The thick process hose of a welding robot passes beside the turning column, beyond the edge of its deck. Something has to hold the hose's clamp out there.

Work from the column's axis and the deck's upper face. The deck is round, and flat out to a radius of 458 mm. It has two M10 threads, 335 and 385 mm to the left and 200 forward. The clamp's centre is 590 mm to the left and 200 forward. Its foot is 50 mm across and 44 along the hose. It is held from above by one M10 screw that reaches 12 mm below the foot, and the hose's centre runs 81 mm above the foot.

A second hose guide stands 420 left and 75 forward; leave everything less than 100 mm forward free. The hose can pull with 500 N in any direction. Dust, splashes, 300 a year.

The clamp sits about 178 mm beyond the flat of the deck, so this is a short cantilever. A flat plate does it without bends or welds: S355, 10 mm thick, laser-cut and zinc plated.

An upward pull of 500 N gives 500 × 205 = 102.5 N m at the outer deck screw. The plate is 75 mm wide there, less the 11 mm hole, so the stress is 102,500 / (64 × 10² / 6) = 96 N/mm², well under the steel's yield.

The 10 mm also gives the clamp's M10 screw a thread as long as its diameter. The thread is cut right through, and the screw's end stands free below. No nut is needed under the overhang.

Two 11 mm holes take the deck screws. Toward the clamp the plate narrows slightly, and it ends 40 mm beyond the clamp's centre, so the whole foot is supported. The rear edge is 155 mm forward, clear of the other guide.

The part in FreeCAD (millimetres):

```python
"""Deck bracket. The origin is on the column's axis, 597 below the deck's upper face. Forward is -y, and left, as seen from the front, is -x."""

import FreeCAD as App
import Part
from FreeCAD import Vector

CLEAR = {3: 3.4, 4: 4.5, 5: 5.5, 6: 6.6, 8: 9, 10: 11, 12: 13.5, 16: 17.5, 24: 26}
DECK_TOP = 597
DECK_BRACKET_SHEET = 10
DECK_CLAMP = (-590, -200)
DECK_BRACKET_SCREWS = [(-335, -200), (-385, -200)]


def drilled(places, d):
    """Tools for holes of one size through the sheet."""
    return [Part.makeCylinder(d / 2, DECK_BRACKET_SHEET + 2, Vector(x, y, DECK_TOP - 1)) for x, y in places]


DECK_BRACKET = [(DECK_CLAMP[0] - 40, DECK_CLAMP[1] - 30), (-310, DECK_CLAMP[1] - 30), (-310, DECK_CLAMP[1] + 45), (-470, DECK_CLAMP[1] + 45), (DECK_CLAMP[0] - 40, DECK_CLAMP[1] + 30)]
DECK_BRACKET_HOLES = drilled([DECK_CLAMP], 10)

points = [Vector(x, y, DECK_TOP) for x, y in DECK_BRACKET]
bracket = Part.Face(Part.makePolygon(points + points[:1])).extrude(Vector(0, 0, DECK_BRACKET_SHEET))
bracket = bracket.cut(drilled(DECK_BRACKET_SCREWS, CLEAR[10]) + DECK_BRACKET_HOLES)

result = bracket
Part.show(result)
```
